Design the gear between the crown gear and the leg drive of a small toy. It should turn at about 2,750 rpm when the crown turns at 7,700, and carries 3.5 mN m at stall.

It runs on a fixed 1.0 mm steel axle. Heights are in millimetres above the seat it stands on.

- Input: 10 teeth, module 0.3, shift 0.25, axis 5.76 away, teeth from 2.05 to 3.65. The crown's own teeth pass overhead at 3.75.
- Outputs: an idler, 18 teeth, module 0.4, shift 0.5, axis 5.66 away; and a pinion, 11 teeth, module 0.4, shift 0.2, axis 4.15 away. Both have teeth from -0.6 to 1.7 and hubs up to 2.0.
- A fixed 1.4 mm peg, 3.0 from the axle and 3.35 up, stops it lifting when the toy is upside down.

Greased, indoors, 300,000 a year.

Two gears in one acetal moulding need no joint between them, and acetal runs well on steel with a little grease.

The speeds ask for 2.8 to 1, so the wheel has 28 teeth at module 0.3. It is 0.9 mm thick and lies from 2.3 to 3.2 mm up: 0.3 mm over the output gears' hubs and 0.55 mm under the crown's teeth. It has to pass over them, because its 4.5 mm radius overlaps both.

Below it, a 9-tooth pinion of module 0.4 drives both outputs. At stall its teeth see 3.5/1.8 = 1.9 N. Over the 1.7 mm that meets the idler, with a form factor of 0.16 for so few teeth, loaded at the tip and without root fillets, that is about 18 MPa. Acetal yields at about 60.

The bore is 1.08 mm with a small lead-in. The gate sits in a dimple 0.35 mm deep in the wheel's top, so its stub cannot rub on the peg. The peg is centred further out and cannot drop into the dimple.

The model, in FreeCAD:

```python
"""Transfer gear. Heights are from the floor under the toy; the seat that the gear stands on is at PINION_Z."""

import math
import FreeCAD as App
import Part
from FreeCAD import Vector

COVER_Z = 20.8  # underside of the cover over the gears; the bore is cut up to here
PINION = (0.4, 9, 0.2)  # on the transfer gear
TRANSFER_WHEEL = (0.3, 28, -0.1)
PRESSURE_ANGLE = 20
ADDENDUM, DEDENDUM = 1.05, 1.35  # modules; every spur mesh keeps a contact ratio over 1.1 with its bores' play taken up
BACKLASH = 0.02  # off each tooth
IDLER_TOP = 16.8
WHEEL_Z = IDLER_TOP + 0.3
WHEEL_TOP = WHEEL_Z + 0.9  # of the transfer wheel, 0.55 under the crown's teeth
PINION_Z = 14.8  # the transfer gear stands on a pedestal
RUNNING = 0.08  # every gear's bore over its post or axle
AXLE_D = 1.0
AXLE_POINT = 0.1
DIMPLE_D, DIMPLE = 1.4, 0.35  # sinks a gate's stub under a running face
TRANSFER_GATE = (0, 1.8)


def gear_outline(module, teeth, shift):
    """Involute teeth, the first on +x."""
    angle = math.radians(PRESSURE_ANGLE)
    pitch = module * teeth / 2
    base, tip, root = pitch * math.cos(angle), pitch + module * (ADDENDUM + shift), pitch - module * (DEDENDUM - shift)
    thickness = module * (math.pi / 2 + 2 * shift * math.tan(angle)) - BACKLASH

    def half(r):
        pressure = math.acos(min(base / r, 1))
        return thickness / 2 / pitch + math.tan(angle) - angle - math.tan(pressure) + pressure

    def at(r, turn):
        return Vector(r * math.cos(turn), r * math.sin(turn), 0)

    low = max(base, root)
    radii = [low, (low + tip) / 2, tip]
    flanks = [Part.Arc(*[at(r, way * half(r)) for r in radii]).toShape() for way in (-1, 1)]
    tooth = [flanks[0], Part.Arc(at(tip, -half(tip)), at(tip, 0), at(tip, half(tip))).toShape(), flanks[1]]
    if root < base:
        lines = [Part.makeLine(at(root, way * half(low)), at(low, way * half(low))) for way in (-1, 1)]
        tooth = [lines[0]] + tooth + [lines[1]]
    step = 2 * math.pi / teeth
    tooth.append(Part.Arc(at(root, half(low)), at(root, step / 2), at(root, step - half(low))).toShape())
    edges = [edge.rotated(Vector(0, 0, 0), Vector(0, 0, 1), 360 * k / teeth) for k in range(teeth) for edge in tooth]
    return Part.Face(Part.Wire(edges))


def teeth_of(gear, start, end):
    return gear_outline(*gear).translated(Vector(0, 0, start)).extrude(Vector(0, 0, end - start))


def bore(d, z):
    """A running bore for a post or axle of this size, with a lead-in at its lower end z."""
    r = (d + RUNNING) / 2
    hole = Part.makeCylinder(r, COVER_Z - z, Vector(0, 0, z))
    return hole.fuse(Part.makeCone(r + AXLE_POINT, r, AXLE_POINT, Vector(0, 0, z))).removeSplitter()


gear = teeth_of(PINION, PINION_Z, WHEEL_Z)
gear = gear.fuse(teeth_of(TRANSFER_WHEEL, WHEEL_Z, WHEEL_TOP)).removeSplitter()
gear = gear.cut(bore(AXLE_D, PINION_Z))
gear = gear.cut(Part.makeCylinder(DIMPLE_D / 2, DIMPLE, Vector(*TRANSFER_GATE, WHEEL_TOP - DIMPLE)))

result = gear.removeSplitter()
Part.show(result)
```
